This part joins a toy quadcopter's rotor to its shaft, on the two corners that turn counterclockwise. We need 200,000 a year.

Take z = 0 at the underside of the rotor hub, on the shaft's axis. The steel shaft comes from below, knurled to 1.6 mm, and ends at z 0.5. A bronze bush ends at z −5.0; leave 0.25 mm over it, set without measuring. The hub's hole is round, 4.04 mm across at the mouth with a flat 1.52 mm from the axis, and 7.5 mm deep, tapering 0.6° a side. A 1.4 mm tapping screw, 6 mm long, comes down through the hub's 1 mm floor and must clamp the rotor firmly.

Clockwise rotors have a 3.54 mm square hole and must not go on. Up to z −2 the body round the shaft leaves a well of 5.7 mm. Peak torque is 8 mN m and lift 0.55 N, indoors.

The fit to the shaft decides the end play, so I make the shaft's bore blind. It is 1.55 mm across and stops at z 0.5. Pressed home, the sleeve's foot stands at −4.75, which is 0.25 mm over the bush with no gauge.

The foot rubs on bronze when the rotor isn't lifting, so the material is acetal, injection moulded.

The seat follows the hub: 3.94 mm round with a flat, tapering by the same 0.6°, so about 0.05 mm stays free all round. At 8 mN m the flat's edge, 1.3 mm out, carries about 6 N along its length. A round of this size doesn't enter the 3.54 mm square.

The seat is 7.7 mm high and the shoulder lies 0.2 mm under the hub, so the screw clamps the rotor on the seat's end and not on the shoulder. The screw goes 5 mm into a 1.1 mm pilot. Between it and the shaft, 1.4 mm of solid plastic remains.

The model, in CadQuery:

```python
"""Rotor sleeve."""

import math
import cadquery as cq

HUB_Z = 72.5
SLIM_DRAFT = 0.6
PILOT = 1.1
PRESS = 0.05
SHAFT_L = 34.3
SHAFT_Z = 27.7
SHAFT_TOP_D = 1.6
END_PLAY = 0.25
TUBE_TOP = 56.5
SLEEVE_D = 4.7
SEAT_L = 7.5
SEAT_GAP = 0.2
SEAT_D, SEAT_FLAT, SEAT_SQUARE, SEAT_CORNER = 3.8, 1.4, 3.3, 0.3  # each hand has a seat of its own, which the other hand's rotor doesn't fit
HUB_L = 11
HUB_FOOT = HUB_Z - HUB_L


def lean(height, draft):
    return abs(height) * math.tan(math.radians(draft))


def turned(outline):
    """A body of revolution about the z axis, from an outline of (radius, z)."""
    return cq.Workplane("XZ").polyline(outline).close().revolve(360, (0, 0), (0, 1))


def bore(d, end, mouth, lead):
    """A cored hole along z: d across from height end to height mouth, with a chamfer of lead at its mouth."""
    r, way = d / 2, math.copysign(1, mouth - end)
    return turned([(0, end), (r, end), (r, mouth - way * lead), (r + lead, mouth), (0, mouth)])


def rotor_seat(hand, more):
    """What drives a rotor: a round with a flat for the counterclockwise ones, a square for the others."""
    if hand > 0:
        r, flat = SEAT_D / 2 + more, SEAT_FLAT + more
        return cq.Sketch().circle(r).push([(flat + r, 0)]).rect(2 * r, 4 * r, mode="s")
    side = SEAT_SQUARE + 2 * more
    return cq.Sketch().rect(side, side).vertices().chamfer(SEAT_CORNER)


hand = 1

foot = TUBE_TOP + END_PLAY - HUB_FOOT
foot_r = (SLEEVE_D - 0.1) / 2
shoulder_r = foot_r + lean(foot + SEAT_GAP, SLIM_DRAFT)

# the screw clamps the rotor on the seat's end, clear of this shoulder
body = turned([(0, foot), (foot_r, foot), (shoulder_r, -SEAT_GAP), (0, -SEAT_GAP)])

seat = (
    cq.Workplane("XY", origin=(0, 0, -SEAT_GAP))
    .placeSketch(rotor_seat(hand, 0.07))
    .extrude(SEAT_L + SEAT_GAP, taper=SLIM_DRAFT)
    .faces(">Z")
    .edges()
    .chamfer(0.2)
)

result = (
    body.union(seat)
    .cut(bore(SHAFT_TOP_D - PRESS, SHAFT_Z + SHAFT_L - HUB_FOOT, foot, 0.2))  # the shaft's top bottoms here, and its foot in the gear that drives it, which sets the end play
    .cut(bore(PILOT, 1.9, SEAT_L, 0.15))
)
```
